- Joins a suction tube, an air hose and a holder round a turning screwdriver bit, and seals the top.
- Datum: the holder's lower face; depths count downward on the bit's axis.
- Holder: 14 mm bore, 8.5 mm deep, with a ceiling; a set screw bears on whatever stands in it, 5 mm up.
- Bit: 4 mm at the seal, turning at 1,000 rpm and sliding 15 mm.
- Seal: a bush 8 mm outside, 6 mm long, which must follow the bit by 0.4 mm each way.
- Exchangeable tube: 7.97 mm outside, its top at 4, its shoulder at 24, its air port at 17. An M4 set screw must hold it at 8.
- Hose fitting: M5, flat seat.
- Suction 0.6 bar; screw dust.
- 300 a year.

All the fits lie on one axis, so this is a turned part. Stainless 303 cuts freely and does not rust in the air passage.

A 13.96 mm spigot, 8 mm long, enters the holder. In its top a chamber of 8.8 mm takes the bush with 0.4 mm to spare each way, so the bush centres itself on the bit. It rests on a web 1.8 mm thick, and suction draws it down to seal there. The web's 4.8 mm hole clears the bit. Beside the chamber 2.6 mm of wall remains to bear the holder's set screw.

Below, an 8 mm reamed bore guides the tube, whose shoulder meets the lower face at 24 mm. The body is 24 mm in diameter, with two flats 22 mm apart. One seats the hose fitting, level with the tube's port; the other has the M4 thread for the tube's set screw.

The model, in CadQuery:

```python
"""Vacuum head. z points up the bit's axis, and the holder's lower face lies at z = -62."""

import cadquery as cq

SEAM = 0.5
SEAT_Z = (-62, -52)
SEAT_LIP = (6.5, -53.5)
VACUUM_D = 24
VACUUM_Z = -86
VACUUM_SPIGOT = 14
VACUUM_BORE = 8
VACUUM_SCREW_Z, VACUUM_PORT_Z, VACUUM_FLAT = -70, -79, 11
BUSH_CHAMBER = 8.8
VACUUM_WEB = (-61.5, -59.7)
TUBE_BORES = ((4.8, -66, -86), (3.7, -86, -137.3), (5.2, -137.3, -139))


def rod(d, z):
    return cq.Workplane("XY", origin=(0, 0, z[0])).circle(d / 2).extrude(z[1] - z[0])


VACUUM_TOP = SEAT_LIP[1] - SEAM

head = (
    rod(VACUUM_D, (VACUUM_Z, SEAT_Z[0]))
    .union(rod(VACUUM_SPIGOT - 0.04, (SEAT_Z[0], VACUUM_TOP)))
    .faces("<Z or >Z")
    .edges()
    .chamfer(0.5)
    .cut(rod(VACUUM_BORE, (VACUUM_Z, VACUUM_WEB[0])))
    .cut(rod(TUBE_BORES[0][0], VACUUM_WEB))
    .cut(rod(BUSH_CHAMBER, (VACUUM_WEB[1], VACUUM_TOP)))
)
head = head.intersect(cq.Workplane("XY").rect(2 * VACUUM_D, 2 * VACUUM_FLAT).extrude(2 * VACUUM_Z))
head = head.cut(cq.Workplane("XZ", origin=(0, 0, VACUUM_SCREW_Z)).circle(4 / 2).extrude(VACUUM_FLAT))
head = head.cut(cq.Workplane("XZ", origin=(0, 0, VACUUM_PORT_Z)).circle(5 / 2).extrude(-VACUUM_FLAT))

result = head
```
